Dust must not settle in the open underside of a robot's elbow, where drive screws and a grease drain sit.

- The opening is the lower end of an upright tube, Ø210 outside and Ø186 inside.
- Datum: the tube's axis, x toward the arm. From x = 15 toward the arm the end is level; from there away from the arm it rises at 22°.
- M5 threads in the wall: two at (70, ±70) on the level part, and two on the slope, 50 from the fold and 94 to each side.
- Nothing else is near below.
- The elbow swings and stops hard several times a minute, so the part must not rattle.
- A fitter takes it off from below to drain grease.
- 120 a year.

The tube's end has two planes, and one sheet bent once can lie on both. Two separate covers would leave a seam at the fold and need more screws. I take 3 mm DC01, cut by laser with its holes, bent by 22° and painted; the blank needs no press tool.

The level leaf follows the tube's outside at radius 105 mm. In the flat the sloping leaf is longer than round, because the slant stretches the tube's outline, and its tip stops about 2 mm short of the edge.

Four Ø5.5 holes take the M5 screws, two in each leaf, so that both are drawn against the wall and cannot rattle. The wall under the sheet is 12 mm wide, which seals well enough against settling dust without a gasket.

CAD program (CadQuery, mm):

```python
"""Hub cover."""

import math
import cadquery as cq

CLEAR = {3: 3.4, 4: 4.5, 5: 5.5, 6: 6.6, 8: 9, 10: 11, 12: 13.5, 16: 17.5, 20: 22}


def polar(r, angle):
    return r * math.cos(math.radians(angle)), r * math.sin(math.radians(angle))


ELBOW_D = 210
HUB_BEVEL = (15, 22)
COVER_T = 3
COVER_FLAT, COVER_SLOPE = [(70, -70), (70, 70)], [(-50, -94), (-50, 94)]  # M5; the second pair from the fold

fold, angle = HUB_BEVEL[0], math.radians(HUB_BEVEL[1])
HUB_SLOPE = cq.Plane(
    origin=(fold, 0, 0),
    xDir=(math.cos(angle), 0, -math.sin(angle)),
    normal=(math.sin(angle), 0, math.cos(angle)),
)

back = COVER_T * math.tan(angle / 2)
half = math.sqrt((ELBOW_D / 2) ** 2 - fold**2)
root = fold + back

level = (
    cq.Workplane("XY")
    .moveTo(root, -half)
    .threePointArc((ELBOW_D / 2, 0), (root, half))
    .close()
    .extrude(-COVER_T)
)

tip = 2 - (ELBOW_D / 2 + fold) / math.cos(angle)
knee = polar(ELBOW_D / 2, 135)
knee = ((knee[0] - fold) / math.cos(angle) + 1, knee[1])
waist = (-fold / math.cos(angle), ELBOW_D / 2)
sloping = (
    cq.Workplane(HUB_SLOPE)
    .moveTo(-back, half)
    .threePointArc(waist, knee)
    .threePointArc((tip, 0), (knee[0], -knee[1]))
    .threePointArc((waist[0], -waist[1]), (-back, -half))
    .close()
    .extrude(-COVER_T)
)

bend = (
    cq.Workplane("YZ", origin=(root, 0, 0))
    .moveTo(0, -COVER_T / 2)
    .rect(2 * half, COVER_T)
    .revolve(HUB_BEVEL[1], (0, COVER_T), (1, COVER_T))
)

result = (
    level.union(bend)
    .union(sloping)
    .copyWorkplane(cq.Workplane("XY"))
    .pushPoints(COVER_FLAT)
    .hole(CLEAR[5], COVER_T)
    .copyWorkplane(cq.Workplane(HUB_SLOPE))
    .pushPoints(COVER_SLOPE)
    .hole(CLEAR[5], COVER_T)
)
```
